- Keeps a ball bearing from lifting out of the plastic deck of a small robot arm's base.
- Datum: the bearing's axis and its top face.
- Bearing: outer ring 32 mm outside, standing still; inner ring 23.8 mm outside, turning. A turning hub up to 22.4 mm across passes through the middle.
- Deck: a round recess 43.4 mm across and 1.6 mm deep, its floor level with the bearing's top. Between diameters 33 and 41 mm the plastic below is solid for 8 mm and may be drilled.
- A turntable passes 2.2 mm above the deck, so nothing may stand proud of it.
- Load: the arm's tilt of 0.72 N m lifts one edge of the outer ring with about 24 N.
- Dry indoor use.
- 60 a year.

A flat ring does this job. It is printed solid in PETG, with the face that meets the bearing on the print bed so that it comes out flat.

At 1.6 mm thick it fills the recess flush with the deck. The outside is 43 mm, which leaves 0.2 mm all round, and a 0.3 mm chamfer on the lower edge helps it in. The 29 mm bore covers the outer ring by 1.5 mm all round and stays 2.6 mm clear of the turning inner ring.

Three countersunk holes on a 37.2 mm circle take 2 mm screws whose heads lie flush. On that circle the screws go into solid plastic outside the bearing. Even if one screw took the whole 24 N, that is a light load for a 2 mm thread several millimetres deep in plastic.

The model, in FreeCAD:

```python
"""Bearing retainer."""

import math
import FreeCAD as App
import Part
from FreeCAD import Vector

SUNK_HEAD_D = {2: 4, 3: 6.72}  # the 2 mm tapping screw, and ISO 10642 M3
CLEAR = {2: 2.4, 2.5: 2.9, 3: 3.4, 4: 4.5}
SMALL_LEAD_IN = 0.3
RETAINER_D = 43
RETAINER_T = 1.6
RETAINER_PCD = 37.2
RETAINER_SCREWS = [(RETAINER_PCD / 2 * math.cos(math.radians(angle)), RETAINER_PCD / 2 * math.sin(math.radians(angle))) for angle in (90, 210, 330)]
LIP_D = 29

retainer = Part.makeCylinder(RETAINER_D / 2, RETAINER_T)
retainer = retainer.makeChamfer(SMALL_LEAD_IN, [e for e in retainer.Edges if abs(e.CenterOfMass.z) < 1e-6])

cutters = [Part.makeCylinder(LIP_D / 2, RETAINER_T + 2, Vector(0, 0, -1))]
sink_depth = (SUNK_HEAD_D[2] - CLEAR[2]) / 2  # 90 degree countersink
for x, y in RETAINER_SCREWS:
    cutters.append(Part.makeCylinder(CLEAR[2] / 2, RETAINER_T + 2, Vector(x, y, -1)))
    cutters.append(Part.makeCone(CLEAR[2] / 2, SUNK_HEAD_D[2] / 2, sink_depth, Vector(x, y, RETAINER_T - sink_depth)))
retainer = retainer.cut(cutters).removeSplitter()

result = retainer
Part.show(result)
```
